In a belt-and-worm drive for a camera head, one part has to close the bearing block and hold the stepper motor beside it.

- Datum: the worm's axis.
- Block end: 30 mm high, from x = -14 to 21, with M3 threads at x = -10.5 and 16.5, y = ±11. The block's face at y = -15 is screwed flat to the housing, which runs on under the plate; nothing may stand beyond that face.
- A 608 bearing lies flush with that end. Its outer ring is 22 mm outside and 17.8 mm inside, and pushes outward with up to 224 N. The worm passes through.
- Motor: NEMA 17, 42.3 mm square, 280 g, with a 22 mm pilot and M3 threads on a 31 mm square. It sits on the block's side, its shaft nominally at y = 48.6.
- The belt must be tightened by moving the motor 1 mm either way.
- Belt pull: about 66 N.
- 200 a year.

Block end and motor face lie in one plane, so one flat plate serves both. I cut it by laser from 3 mm 5052 aluminium and tumble it. There are no bends and no threads.

The bearing is held by the rim of an 18 mm hole. It covers the outer ring by 2 mm all round and stays just clear of the seal inside it. The 224 N push gives 224/(π x 22 x 3), or about 1.1 MPa, in shear round the ring's outside. Bending between the screws weighs more: at most 224 x 10.5 x 16.5/27, or 1437 N mm, on 5.5 mm of plate each side of the hole, which is 11 x 3²/6, or 16.5 mm³. That makes about 87 MPa, and 5052 in the H32 temper yields at 130 MPa or more.

For the belt, the motor's pilot and its four screws all sit in slots that run along the line between the shafts. Each lets the motor move 1 mm either way from 48.6 mm, and the pilot slot keeps it from wandering sideways.

The outline follows what it covers: 36 mm wide over the block and 43 mm at the motor, 86 mm long in all. Four 3.4 mm holes fix it to the block.

The plate's lower edge lies at y = -14.5, 0.5 mm back from the block's seat. If it were flush with the seat, the holes' play of 0.2 mm and about 0.1 mm from the laser could let it stand 0.3 mm proud and tilt the block on the housing. Set back, it still clears the seat by 0.2 mm at worst.

CAD program (OpenSCAD, mm):

```openscad
// Motor plate. Holds the worm's bearing in; slots let the motor tighten the belt.

$fn = 96;
eps = 0.01;

// Four points at +-x, +-y from (x0, y0).
function grid(x, y, x0 = 0, y0 = 0) =
    [for (i = [-1, 1], j = [-1, 1]) [x0 + i * x, y0 + j * y]];

CLEAR_M3 = 3.4;
B608 = [8, 22, 7];
BLOCK_X = [-14, 21];
BLOCK_H = 30;
BLOCK_END_SCREWS = [for (x = [-10.5, 16.5], y = [-11, 11]) [x, y]];
MOTOR_PLATE_T = 3;
MOTOR_PLATE_W = 44;
BELT_SLACK = 2;
SEAT_GAP = 0.5;  // keeps the lower edge back from the block's seat
STEPPER_PILOT = 22;
STEPPER_SCREWS = grid(15.5, 15.5);
BELT_CENTRES = 48.6;

near = BLOCK_X[0];
far = BLOCK_X[1];
t = MOTOR_PLATE_T;
top = BELT_CENTRES + MOTOR_PLATE_W / 2 + 1;
foot = BLOCK_H / 2;

// Rounds every corner, inner and outer.
module fillet(r) {
    offset(r = r) offset(delta = -r)
        offset(r = -r) offset(delta = r)
            children();
}

// A slot along y, its end centres `slack` apart.
module slot(slack, d) {
    hull()
        for (y = [-slack / 2, slack / 2])
            translate([0, y]) circle(d = d);
}

module plan() {
    difference() {
        fillet(2)
            polygon([
                [near - 1, SEAT_GAP - foot],
                [far, SEAT_GAP - foot],
                [far, top],
                [-MOTOR_PLATE_W / 2, top],
                [-MOTOR_PLATE_W / 2, top - MOTOR_PLATE_W - 2],
                [near - 1, foot]
            ]);
        circle(r = B608[1] / 2 - 2);
        translate([0, BELT_CENTRES]) {
            slot(BELT_SLACK, STEPPER_PILOT + 0.3);
            for (p = STEPPER_SCREWS)
                translate(p) slot(BELT_SLACK, CLEAR_M3);
        }
    }
}

module drill(points, d, depth) {
    for (p = points)
        translate([p[0], p[1], -eps])
            cylinder(d = d, h = depth + 2 * eps);
}

difference() {
    linear_extrude(height = t) plan();
    drill(BLOCK_END_SCREWS, CLEAR_M3, t);
}
```
